- Carries one side of a vacuum blower in the base of a printing machine; two of these parts share the blower.
- Spans between two frame rails whose inner faces are 1050 mm apart. The rails are 45 mm high.
- Datum: midway between the rails, level with their top faces. A 1.5 mm sheet floor lies on this part and on 50 mm cross tubes whose tops are level with the rails', so its top must be level with theirs.
- Two rubber mounts stand on the floor above it, at 177.5 and 402.5 mm to the right of the datum. Their M10 studs reach 28 mm down from the floor's upper face and take nuts from below, 16 mm across flats and 8.4 mm high.
- Load: the blower with its filter and valve weighs about 18 kg, so 45 N a mount; allow three times that for transport.
- Indoors, in a painted welded frame.
- 600 a year.

The part is a light beam with a flat top, so I take 40 x 40 x 4 mm angle in S235, sawn to 1050 mm and welded between the rails. One leg lies flat under the floor and takes the studs; the other hangs down 40 mm, within the rails' 45 mm, and gives the stiffness.

The far rail carries about 20 N, so the moment at the nearer mount is 20 N x 0.70 m = 14 N m. On a section modulus of about 1600 mm³ that is 9 MPa, or 27 MPa with the transport allowance. A flat strip 4 mm thick would sag.

The two 11 mm holes sit in the middle of the flat leg, 20 mm from its edge. That leaves 16 mm from the stud's axis to the hanging leg, enough for the nut to turn. It needs only a saw and a drill, and is coated together with the frame.

CAD program (FreeCAD, mm):

```python
"""Blower bearer, drawn turned: as built in, +Y points down and +Z to the back. The face y = 0 is the top, under the floor."""

import FreeCAD as App
import Part
from FreeCAD import Vector

BACK = Vector(0, 1, 0)
CLEAR = {3: 3.4, 4: 4.5, 5: 5.5, 6: 6.6, 8: 9, 10: 11, 12: 13.5, 16: 17.5}
BASE_W = 1200
POST_W = 75
BEARER = 40
BEARER_T = 4
INNER_X = BASE_W / 2 - POST_W
BLOWER_X = 290
BLOWER_HOLES = (225, 95)


def across(size):
    return -size / 2, size / 2


corners = [(0, 0), (BEARER, 0), (BEARER, BEARER_T), (BEARER_T, BEARER_T), (BEARER_T, BEARER), (0, BEARER)]
profile = Part.makePolygon([Vector(-INNER_X, y, z) for y, z in corners + corners[:1]])
angle = Part.Face(profile).extrude(Vector(2 * INNER_X, 0, 0))

for x in across(BLOWER_HOLES[0]):
    angle = angle.cut(Part.makeCylinder(CLEAR[10] / 2, BEARER_T, Vector(BLOWER_X + x, 0, BEARER / 2), BACK))

result = angle
Part.show(result)
```
